The block that tilts between the cheeks of a robot's wrist and carries the tool spindle.
- Datum: crossing of the tilt axis (z) and the tool axis (x).
- On each side, at z ±18, a trunnion: 33 mm pilot, four M4 screws at 20 mm radius (70°, 150°, 210° and 290° from x), 4 mm dowel at 180°.
- Spindle neck along x: 31 mm pilot from x 17 to 25, M32 × 1 thread beyond it, shoulder at x 38.
- Two 30 mm bevel gears mesh at the centre.
- Room in the fork: 39 mm wide, 44 mm radius.
- Loads: 66 N·m peak about the tilt axis, entering through one trunnion; 12 kg held 190 mm out.
- 150 a year. It is in sight and gets wet.

Seats on both sides share one axis, so this is a turned piece: a disc 84 mm across and 36 mm thick. That leaves 2 mm to the fork at the rim and 1.5 mm on each side. A 33 mm bore right through centres both trunnions and gives the bevel gears their room.

The disc is cut flat at x 38 for the neck's shoulder. A 31 mm bore goes in from there, and its mouth is threaded M32 × 1. The plain bore centres the neck, and the thread only clamps it.

Beside that thread just (36 − 32) / 2 = 2 mm of wall is left, which is why I choose 7075-T6. It is anodised black against water.

The drive's 66 N·m reaches four M4 screws at 20 mm radius as 3.3 kN, so their threads go 12.5 mm deep. The dowel's hole is a slot that points at the bore: the bore sets the position, the dowel only the angle.

The model, in FreeCAD:

```python
"""Tilting body."""

import math
import FreeCAD as App
import Part
from FreeCAD import Vector

CHAMFER = 0.5
PILOT_FIT = 0.02  # what a dowel's slot has over its dowel in width
PITCH = {3: 0.5, 4: 0.7, 5: 0.8, 6: 1, 8: 1.25, 10: 1.5, 12: 1.75}
DOWEL_SLOT = 1
TILT_R = 42
TILT_HALF = 18
TRUNNION_PILOT = (33, 15.5)
TRUNNION_SCREW_R = 20
TRUNNION_SCREWS = (70, 150, 210, 290)
NECK_THREAD = 32
NECK_SEAT = 38
NECK_PILOT = (31, 17, 25)  # diameter, from, to: the neck's nose lies in the plain bore behind its thread
FLIP = App.Placement(Vector(0, 0, 0), App.Rotation(Vector(1, 0, 0), 180))


def polar(radius, angle):
    return radius * math.cos(math.radians(angle)), radius * math.sin(math.radians(angle))


def turned(*corners):
    """A body that is round about z, from the corners (radius, z) of its half section."""
    points = [Vector(r, 0, z) for r, z in corners]
    face = Part.Face(Part.makePolygon(points + points[:1]))
    return face.revolve(Vector(0, 0, 0), Vector(0, 0, 1), 360)


def tapped_hole(d, depth):
    """It goes down from z = 0, with the core drilled three pitches deeper than the thread."""
    core = d - PITCH[d]
    drilled = depth + 3 * PITCH[d]
    return turned((0, 0), (d / 2, 0), (d / 2, -depth), (core / 2, -depth), (core / 2, -drilled), (0, -drilled - 0.3 * core))


def dowel_slot(at, d, depth):
    """It points at the pilot that centres the piece, so that its own dowel sets only the angle."""
    r, c = (d + PILOT_FIT) / 2, DOWEL_SLOT / 2
    outline = Part.Wire([
        Part.LineSegment(Vector(-c, -r, 0), Vector(c, -r, 0)).toShape(),
        Part.Arc(Vector(c, -r, 0), Vector(c + r, 0, 0), Vector(c, r, 0)).toShape(),
        Part.LineSegment(Vector(c, r, 0), Vector(-c, r, 0)).toShape(),
        Part.Arc(Vector(-c, r, 0), Vector(-c - r, 0, 0), Vector(-c, -r, 0)).toShape(),
    ])
    slot = Part.Face(outline).extrude(Vector(0, 0, -depth))
    slot.rotate(Vector(0, 0, 0), Vector(0, 0, 1), math.degrees(math.atan2(at[1], at[0])))
    return slot.translated(Vector(*at, 0))


def tilting_body_holes(side):
    """For a trunnion: its four screws and a dowel. The piece's axis is z, its neck points along +x."""
    holes = [tapped_hole(4, 12.5).translated(Vector(*polar(TRUNNION_SCREW_R, angle), TILT_HALF)) for angle in TRUNNION_SCREWS]
    holes.append(dowel_slot((-TRUNNION_SCREW_R, 0), 4, 6).translated(Vector(0, 0, TILT_HALF)))
    return [hole.transformed(side.toMatrix()) for hole in holes]


def neck_holes():
    """The neck's pilot bore, and the thread in its mouth."""
    thread_end = NECK_PILOT[2] - 1.5
    return [
        Part.makeCylinder(NECK_PILOT[0] / 2, NECK_SEAT, Vector(0, 0, 0), Vector(1, 0, 0)),
        Part.makeCylinder(NECK_THREAD / 2, NECK_SEAT - thread_end, Vector(thread_end, 0, 0), Vector(1, 0, 0)),
    ]


bore_r = TRUNNION_PILOT[0] / 2
body = turned(
    (bore_r + CHAMFER, -TILT_HALF),
    (TILT_R - CHAMFER, -TILT_HALF),
    (TILT_R, -TILT_HALF + CHAMFER),
    (TILT_R, TILT_HALF - CHAMFER),
    (TILT_R - CHAMFER, TILT_HALF),
    (bore_r + CHAMFER, TILT_HALF),
    (bore_r, TILT_HALF - CHAMFER),
    (bore_r, -TILT_HALF + CHAMFER),
)
body = body.cut(Part.makeBox(TILT_R, 4 * TILT_R, 4 * TILT_HALF, Vector(NECK_SEAT, -2 * TILT_R, -2 * TILT_HALF)))
for hole in tilting_body_holes(App.Placement()) + tilting_body_holes(FLIP) + neck_holes():
    body = body.cut(hole)

result = body.removeSplitter()
Part.show(result)
```
